Turning this nut with a gloved thumb sets the opening of a pipe wrench, and under load the nut carries the whole pull of the moving jaw, up to 26 kN, into the tool's body. The jaw's flat shank, 11 mm thick, passes through it with thread on its two narrow edges only: right-hand 30° trapezoidal, 27 mm over the crests, 2 mm deep, 5 mm lead. The shank rocks 3° each way in the body, and the nut tips with it. On the same axis, the datum face that takes the thrust is flat to 38 mm diameter, with a 13×29 mm opening for the shank; two lugs stand 20.3 mm behind it, the notch's floor is 19.5 mm from the axis, and the body beside it is 28 mm thick in a tool that may be 40 mm at most. Sand and water get in, and 30,000 are made a year.

A thumb needs to reach the rim, so the nut is 34 mm across and stands 3 mm proud of the body on both sides, within the 40 mm allowed. Two diamond-knurled bands give grip in wet gloves, with a shallow round groove between them.

It is 17.5 mm long, which leaves about 2.8 mm of end play between face and lugs. Tipping by 3° takes up to 1.8 mm of that (34 × sin 3°). The 1 mm left is more than turning needs, but grit can't easily lock it.

The thread runs right through, with 0.3 mm of radial clearance at crest and root and a little play on the flanks for dirt. The bore is 23.6 mm, so the threads overlap by 1.7 mm. Outside the thread there are 2.9 mm of wall under the knurl, and 2.4 mm under the groove. Both mouths are chamfered to lead the shank in.

C45 bar suits an automatic lathe. The nut is then toughened to 34 HRC for the thrust and the thread's wear, and blackened.

CAD program (FreeCAD, mm):

```python
"""Nut. A threaded ring about z with two diamond-knurled bands and a round groove between them.

z = 0 is the middle of its length. The datum face that takes the thrust is at z = -NUT_X, the lugs are toward +z.
"""

from math import pi, radians, sqrt, tan

import FreeCAD as App
import Part
from FreeCAD import Vector

NOTCH_L = 20
THREAD_D, THREAD_DEPTH, LEAD, THREAD_TIP, THREAD_ANGLE = 27, 2, 5, 2, 30  # stub trapezoidal
THREAD_X = -6
NUT_D, NUT_L, NUT_X, NUT_PLAY = 34, 17.5, 9.7, 0.3
NUT_BORE = THREAD_D - 2 * THREAD_DEPTH + 2 * NUT_PLAY
GROOVE_R, GROOVE_W, GROOVE_DEPTH, BORE_CHAMFER, RIM_CHAMFER = 3, 4, 0.8, 0.7, 0.5
KNURL_STARTS, KNURL_PITCH, KNURL_DEPTH, KNURL_ROOT, KNURL_ANGLE = 40, 2.5, 0.3, 0.4, 110

ORIGIN, Z_AXIS = Vector(0, 0, 0), Vector(0, 0, 1)


def polygon(points, close=True):
    return Part.makePolygon(points + points[:1] if close else points)


def centred_box(length, width, height):
    return Part.makeBox(length, width, height, Vector(-length / 2, -width / 2, -height / 2))


def thread_groove(tip_r, open_r, turns):
    """Right-hand turns of the thread's groove about Z, which start on the +x side at z = 0."""
    mouth = THREAD_TIP / 2 + abs(open_r - tip_r) * tan(radians(THREAD_ANGLE / 2))
    path = Part.Wire(Part.makeLongHelix(LEAD, turns * LEAD, tip_r, 0).Edges)  # an angle of 0 keeps it cylindrical
    profile = polygon([
        Vector(tip_r, 0, -THREAD_TIP / 2),
        Vector(open_r, 0, -mouth),
        Vector(open_r, 0, mouth),
        Vector(tip_r, 0, THREAD_TIP / 2),
    ])
    return path.makePipeShell([profile], True, True)


def knurl_column():
    """The diamonds of both bands over one pitch round the nut, cut off at the bands' edges."""
    corners = []
    for depth in (KNURL_DEPTH + 0.1, 0):
        long = (KNURL_PITCH - KNURL_ROOT) / 2 - (KNURL_DEPTH - depth) * tan(radians(KNURL_ANGLE / 2))
        wide = long * pi * (NUT_D - KNURL_DEPTH) / (KNURL_PITCH * KNURL_STARTS)
        corners += [Vector(NUT_D / 2 - depth, y, z) for y, z in ((wide, 0), (0, long), (-wide, 0), (0, -long))]
    root, crest = corners[:4], corners[4:]
    sides = [[root[i - 1], root[i], crest[i], crest[i - 1]] for i in range(4)]
    faces = [Part.Face(polygon(points)) for points in [root[::-1], crest] + sides]
    diamond = Part.makeSolid(Part.Shell(faces))

    rows, stagger = range(round(2 * NUT_L / KNURL_PITCH) + 1), 180 / KNURL_STARTS
    diamonds = [
        diamond.translated(Vector(0, 0, (k * KNURL_PITCH - NUT_L) / 2)).rotated(
            ORIGIN, Z_AXIS, (k % 2 + 0.5) * stagger
        )
        for k in rows
    ]
    return (
        Part.makeCompound(diamonds)
        .common(centred_box(2 * NUT_D, NUT_D, NUT_L - 2 * RIM_CHAMFER))
        .cut(centred_box(2 * NUT_D, NUT_D, GROOVE_W))
    )


bore_r, rim_r, end = NUT_BORE / 2, NUT_D / 2 - KNURL_DEPTH, NUT_L / 2
rim_chamfer = RIM_CHAMFER - KNURL_DEPTH
groove_half = sqrt(GROOVE_R**2 - (GROOVE_R - GROOVE_DEPTH + KNURL_DEPTH) ** 2)  # half its width at rim_r
lower = [
    Vector(bore_r, 0, -end + BORE_CHAMFER),
    Vector(bore_r + BORE_CHAMFER, 0, -end),
    Vector(rim_r - rim_chamfer, 0, -end),
    Vector(rim_r, 0, -end + rim_chamfer),
    Vector(rim_r, 0, -groove_half),
]
upper = [
    Vector(rim_r, 0, groove_half),
    Vector(rim_r, 0, end - rim_chamfer),
    Vector(rim_r - rim_chamfer, 0, end),
    Vector(bore_r + BORE_CHAMFER, 0, end),
    Vector(bore_r, 0, end - BORE_CHAMFER),
    lower[0],
]
arc = Part.Arc(lower[-1], Vector(NUT_D / 2 - GROOVE_DEPTH, 0, 0), upper[0]).toShape()
outline = Part.Wire(polygon(lower, close=False).Edges + [arc] + polygon(upper, close=False).Edges)
ring = Part.Face(outline).revolve(ORIGIN, Z_AXIS, 360)
ring = ring.rotated(ORIGIN, Z_AXIS, 50)  # keeps the seam off the joints between the thread's turns

turns = len(range(THREAD_X - LEAD, NOTCH_L, LEAD))
groove = thread_groove(THREAD_D / 2 + NUT_PLAY, NUT_BORE / 2 - 0.3, turns)
ring = ring.cut(groove.translated(Vector(0, 0, THREAD_X - LEAD / 2 - NUT_X)))

column = knurl_column()
knurl = [
    solid.rotated(ORIGIN, Z_AXIS, i * 360 / KNURL_STARTS) for i in range(KNURL_STARTS) for solid in column.Solids
]
result = ring.fuse(Part.makeCompound(knurl))
Part.show(result)
```
